In a teaching gripper, a rack moves between two gear sectors. This plate lies under all three and keeps the rack central. The child must see the teeth through it. The datum is midway between the sector pivots, with x forward.

- The pivots are 10 mm sleeves, 24 mm to either side.
- A 3 mm pin hangs 2.6 mm below the rack. It moves from x = 1.9 to −4.1 mm.
- The teeth bind if the rack moves 0.5 mm sideways, as their tips then meet the roots.
- An 11.5 mm coil spring lies on the axis from x = −23 to −7.5 mm and dips into this plate's layer.
- The layer is 3.4 mm high, and a cross plate closes it at x = −23 mm.
- Jaw cheeks swing in the same layer, forward and outward of the pivots, no nearer to them than 15 mm.

100,000 a year.

Seeing the teeth calls for a clear sheet, and everything here is an outline, so I laser-cut 3 mm acrylic. It leaves 0.4 mm of the layer free.

The pin runs in a slot 3.3 mm wide, which leaves the rack 0.15 mm either way. The plate can shift as much again on the pivot sleeves, so the rack stays within 0.3 mm of the middle, inside the 0.5 mm where the teeth bind. The slot ends at x = 5.5 mm, 2.1 mm ahead of the pin, so it never acts as the stop.

At the back the slot opens into a 14 mm wide window for the spring. The window ends at x = −6.5 mm, and the pin's rear edge gets to −5.6 mm, so the pin stays in the slot. The corners between slot and window are rounded, as acrylic cracks from sharp ones.

Two 10.3 mm holes locate the plate on the pivot sleeves. Where the cheeks swing, its edge has a 13.5 mm radius round the sleeves, 1.5 mm clear of the cheeks. From there the edge runs straight to the nose, and with the jaws shut the cheeks' rounded inner corners clear it by 0.95 mm.

The part in FreeCAD (millimetres):

```python
"""Rack guide. Lies under the teeth. Its slot and pivot holes keep the rack within 0.3 of the middle; the teeth would be tight at 0.5."""

import FreeCAD as App
import Part
from FreeCAD import Vector
from math import cos, pi, radians, sin

PLAY = 0.3  # running fits, and the least play of a cut piece
END_PLAY = 0.5
THIN_PLY, THICK_PLY = 3, 6
BLOCK_X = 319
PAD_GAP = 9
PIVOT_X, PIVOT_Y = 360, 24
SPACER_D = 10
COVER_R, COVER_NOSE, COVER_NOSE_Y, COVER_BACK_Y, COVER_SLOT = 13.5, 19.5, 7, 14, 14
EAR_R, EAR_ANGLE = 19, 108
GUIDE_PIN_D = 3
MODULE = 2
TEETH = 16
FIRST_TOOTH = -49.5
RACK_TEETH = 4
RACK_SHOULDER = -7.5
PITCH_R = MODULE * TEETH / 2
BLOCK_L = THIN_PLY + PAD_GAP + THICK_PLY
BLOCK_FRONT = BLOCK_X + BLOCK_L
RACK_TEETH_X = [PITCH_R * radians(FIRST_TOOTH) + (k + 1.5) * pi * MODULE for k in range(RACK_TEETH)]
GUIDE_PIN_X = RACK_TEETH_X[1]


def polar(r, angle, centre):
    return centre + Vector(r * cos(radians(angle)), r * sin(radians(angle)), 0)


def line(a, b):
    return Part.LineSegment(a, b).toShape()


def arc(r, start, end, centre):
    return Part.Arc(polar(r, start, centre), polar(r, (start + end) / 2, centre), polar(r, end, centre)).toShape()


def upright_edges(shape):
    return [e for e in shape.Edges if abs(e.CenterOfMass.z - THIN_PLY / 2) < 0.01]


def clear_plate(window_end):
    """Origin between the pivots; the spring's window reaches forward to window_end."""
    back, pivot = BLOCK_FRONT - PIVOT_X + PLAY, Vector(0, PIVOT_Y, 0)
    window_y, window_r = COVER_SLOT / 2, 1.5
    corner = Vector(window_end - window_r, window_y - window_r, 0)
    nose = Vector(COVER_NOSE - 1, COVER_NOSE_Y, 0)
    half = [
        arc(window_r, 0, 90, corner),
        line(polar(window_r, 90, corner), Vector(back, window_y, 0)),
        line(Vector(back, window_y, 0), Vector(back, COVER_BACK_Y, 0)),
        line(Vector(back, COVER_BACK_Y, 0), polar(EAR_R, 165, pivot)),
        arc(EAR_R, 165, EAR_ANGLE, pivot),
        line(polar(EAR_R, EAR_ANGLE, pivot), polar(COVER_R, EAR_ANGLE, pivot)),
        arc(COVER_R, EAR_ANGLE, 15, pivot),
        line(polar(COVER_R, 15, pivot), nose),
    ]
    other_half = [e.mirror(Vector(0, 0, 0), Vector(0, 1, 0)) for e in reversed(half)]
    nose_arc = Part.Arc(nose, Vector(COVER_NOSE, 0, 0), Vector(nose.x, -nose.y, 0)).toShape()
    window_front = line(Vector(window_end, -corner.y, 0), Vector(window_end, corner.y, 0))
    outline = Part.Wire(half + [nose_arc] + other_half + [window_front])
    plate = Part.Face(outline).extrude(Vector(0, 0, THIN_PLY))

    plate = plate.makeFillet(2, [e for e in upright_edges(plate) if abs(e.CenterOfMass.x - back) < 0.01])
    plate = plate.makeFillet(1, [e for e in upright_edges(plate)
                                 if abs(e.CenterOfMass.x) < 7 and abs(e.CenterOfMass.y) > PIVOT_Y])
    for y in (-PIVOT_Y, PIVOT_Y):
        plate = plate.cut(Part.makeCylinder((SPACER_D + PLAY) / 2, THIN_PLY, Vector(0, y, 0)))
    return plate


window_end = RACK_SHOULDER + 1
plate = clear_plate(window_end)

slot_r = (GUIDE_PIN_D + PLAY) / 2
slot_end = Vector(GUIDE_PIN_X + 2, 0, 0)
slot = Part.Wire([
    line(Vector(RACK_SHOULDER, -slot_r, 0), polar(slot_r, -90, slot_end)),
    arc(slot_r, -90, 90, slot_end),
    line(polar(slot_r, 90, slot_end), Vector(RACK_SHOULDER, slot_r, 0)),
    line(Vector(RACK_SHOULDER, slot_r, 0), Vector(RACK_SHOULDER, -slot_r, 0)),
])
plate = plate.cut(Part.Face(slot).extrude(Vector(0, 0, THIN_PLY)))
plate = plate.makeFillet(END_PLAY, [e for e in upright_edges(plate)
                                    if abs(e.CenterOfMass.x - window_end) < 0.01
                                    and abs(abs(e.CenterOfMass.y) - slot_r) < 0.01])

result = plate
Part.show(result)
```
